- Lower ball track of a swivel caster. It lies loose between the fork and twenty 3 mm steel balls.
- Datum: the fork's flat top, on the swivel axis.
- Balls: centres on a 20.6 mm circle, 2.3 mm above the datum.
- The fixed plate's underside is 2.7 mm above the datum and must not be touched.
- A 5 mm rivet shoulder passes through the centre.
- The fork's top is 23.5 mm long but flat over only 12.6 mm of its width.
- Load: 20 N at the wheel, 13.5 mm off the axis, which puts about 24 N on the balls at that side.
- 20,000 a year; indoor dust; must keep loose balls from rolling off during assembly.

The heights leave 0.8 mm under the balls, so the cup is 0.8 mm sheet steel, stamped and pressed. It is zinc plated.

The fork supports only a strip of the ball circle, and the cup has to bridge the rest. Its turned-up rim stiffens it there.

The inner corner has a 1.6 mm radius centred on the ball circle. A 3 mm ball rests on the floor and is guided outward by the curve, without being pinched. The outside diameter comes to 25.4 mm.

The rim ends 2.1 mm above the fork. That is 0.2 mm below the balls' centres, high enough to stop them rolling off over the edge while the plate is lowered, and it stays 0.6 mm clear of the plate.

On a floor that is flat from the ball circle to the 5.2 mm hole, nothing would stop them rolling inward, and the rivet goes in only after the plate, so a 3 mm ball could drop through. The floor inside the ball circle is therefore pressed up by 0.8 mm, with the same 1.6 mm radius on the balls' inner side. Its top is 1.6 mm above the fork and 1.1 mm clear of the plate. The curve starts 0.3 mm inside the ball circle, and the cup stands on the flat ring that this leaves.

The 5.2 mm hole centres the cup on the rivet's shoulder with 0.2 mm of play.

The model, in FreeCAD:

```python
"""Ball cup."""

import math

import FreeCAD as App
import Part
from FreeCAD import Vector

running_play = 0.2
race_r = 10.3
groove_r = 1.6
cup_t, cup_rim = 0.8, 2.1
step_h, track_flat = 0.8, 0.3  # the floor inside the balls is pressed up, to keep them from the hole
rivet_d = 5


def outline(points):
    """A closed polygon in XZ, whose corners (u, v, radius) are rounded. The last corner is sharp."""
    corners = [Vector(p[0], 0, p[1]) for p in points]
    edges = []
    last = corners[-1]
    for i, p in enumerate(points):
        corner = corners[i]
        if len(p) == 2:
            edges.append(Part.LineSegment(last, corner).toShape())
            last = corner
            continue
        radius = p[2]
        back = (corners[i - 1] - corner).normalize()
        ahead = (corners[(i + 1) % len(corners)] - corner).normalize()
        half = back.getAngle(ahead) / 2
        setback = radius / math.tan(half)
        start, end = corner + back * setback, corner + ahead * setback
        middle = corner + (back + ahead).normalize() * (radius / math.sin(half) - radius)
        edges.append(Part.LineSegment(last, start).toShape())
        edges.append(Part.Arc(start, middle, end).toShape())
        last = end
    return Part.Face(Part.Wire(edges))


cup_r, cup_h = race_r + groove_r + cup_t, groove_r + cup_t
# The step rises 3 in 4, so the corner under each bend lies a third of the bend's radius from its start
step_run = step_h * 4 / 3
under_foot, track_foot = (race_r - track_flat - r / 3 for r in (cup_h, groove_r))
hole_r = (rivet_d + running_play) / 2

cup = outline([
    # underside, from the hole outwards
    (hole_r, step_h),
    (under_foot - step_run, step_h, cup_t),
    (under_foot, 0, cup_h),
    (cup_r, 0, cup_h),
    (cup_r, 2 * cup_h),
    # track, back to the hole
    (cup_r - cup_t, 2 * cup_h),
    (cup_r - cup_t, cup_t, groove_r),
    (track_foot, cup_t, groove_r),
    (track_foot - step_run, cup_t + step_h, 2 * cup_t),
    (hole_r, cup_t + step_h),
]).revolve(Vector(0, 0, 0), Vector(0, 0, 1), 360)

# Trim the wall at the rim
cup = cup.cut(Part.makeCylinder(2 * cup_r, 2 * cup_h, Vector(0, 0, cup_rim)))

result = cup
Part.show(result)
```
